This small piece does three jobs under the piston of a knee damper: it clamps the piston to its rod, keeps a rubber flap in place, and gives a needle something to close on. 200 a year.

Measure upward from the piston's underside. The piston has a 6.2 mm hole, and the rod starts at 2 mm with an M6 x 0.75 thread. The flap is a loose ring against that underside, 0.5 mm thick, with an 8.7 mm hole and 14.6 mm across. Its outer part must lift freely. The needle comes down inside the rod. Its cone has a half angle of 6 degrees, and when shut its 1 mm section stands at 7.5 mm.

Air at up to 8 bar and some damp come from below and must reach the needle. A spring of 15.6 mm inside diameter surrounds the piece. A spanner must get at it from below.

I make it a hollow screw, so that one thread does the clamping and lines up the seat with the needle. The upper end stands at 7.5 mm and has a 1 mm bore, whose edge the cone closes. Below, the bore opens to 2 mm for 8.5 mm of the length, so the needle meters the air and not a long thin hole.

The clamping face is a step 8.5 mm across and 0.5 mm high, the flap's own thickness. The piston therefore takes the screw's pull, and the flap doesn't. Under it a 10.5 mm flange overlaps the flap's hole by 0.9 mm all round and leaves the outer part free.

The M6 x 0.75 thread has about seven turns in the rod. A hexagon 8 mm across flats and 3 mm high fits inside the spring. 303 stainless turns cleanly to a sharp seat and resists the damp.

The part in build123d (millimetres):

```python
"""Valve seat. The piston's underside is at z = 69, and z points up."""

import math
from build123d import *

PISTON_FOOT = 69
FLAP_T = 0.5
VALVE_M, VALVE_PITCH, SEAT_TOP, SEAT_BORE, SEAT_INLET = 6, 0.75, 76.5, 1, (2, 8.5)
SEAT_STEP_D, SEAT_FLANGE, SEAT_HEAD_H, SEAT_AF = 8.5, (10.5, 1), 3, 8
TOP = (Align.CENTER, Align.CENTER, Align.MAX)
SEAT_FOOT = PISTON_FOOT - FLAP_T - SEAT_FLANGE[1] - SEAT_HEAD_H


def half_section(points):
    """The closed (radius, z) outline of a turned piece, on the XZ plane."""
    with BuildSketch(Plane.XZ) as outline:
        with BuildLine():
            Polyline(*points, close=True)
        make_face()
    return outline.sketch


def drill_point(d):
    return d / 2 / math.tan(math.radians(59))


def drilled_hole(d, depth):
    Cylinder(d / 2, depth, align=TOP, mode=Mode.SUBTRACT)
    with Locations((0, 0, -depth)):
        Cone(0, d / 2, drill_point(d), align=TOP, mode=Mode.SUBTRACT)


def hexagon(af, plane):
    with BuildSketch(plane) as waste:
        Circle(af)
        RegularPolygon(af / 2, 6, major_radius=False, mode=Mode.SUBTRACT)
    return waste.sketch


def thread_root(d, pitch):
    """Radius of the relief behind an outside thread."""
    return d / 2 - 0.7 * pitch


def seat_shank():
    r, root, step, under = VALVE_M / 2, thread_root(VALVE_M, VALVE_PITCH), SEAT_STEP_D / 2, PISTON_FOOT - FLAP_T
    return [(SEAT_FLANGE[0] / 2, under), (step, under), (step, PISTON_FOOT), (root, PISTON_FOOT), (root, PISTON_FOOT + 1.5), (r, PISTON_FOOT + 1.5), (r, SEAT_TOP + root - r), (root, SEAT_TOP)]


with BuildPart() as seat:
    revolve(half_section([(SEAT_BORE / 2, SEAT_FOOT), (SEAT_FLANGE[0] / 2, SEAT_FOOT), *seat_shank(), (SEAT_BORE / 2, SEAT_TOP)]), Axis.Z)
    extrude(hexagon(SEAT_AF, Plane.XY.offset(SEAT_FOOT)), SEAT_HEAD_H, mode=Mode.SUBTRACT)
    with Locations(Plane((0, 0, SEAT_FOOT), z_dir=(0, 0, -1))):
        drilled_hole(*SEAT_INLET)

result = seat.part
```
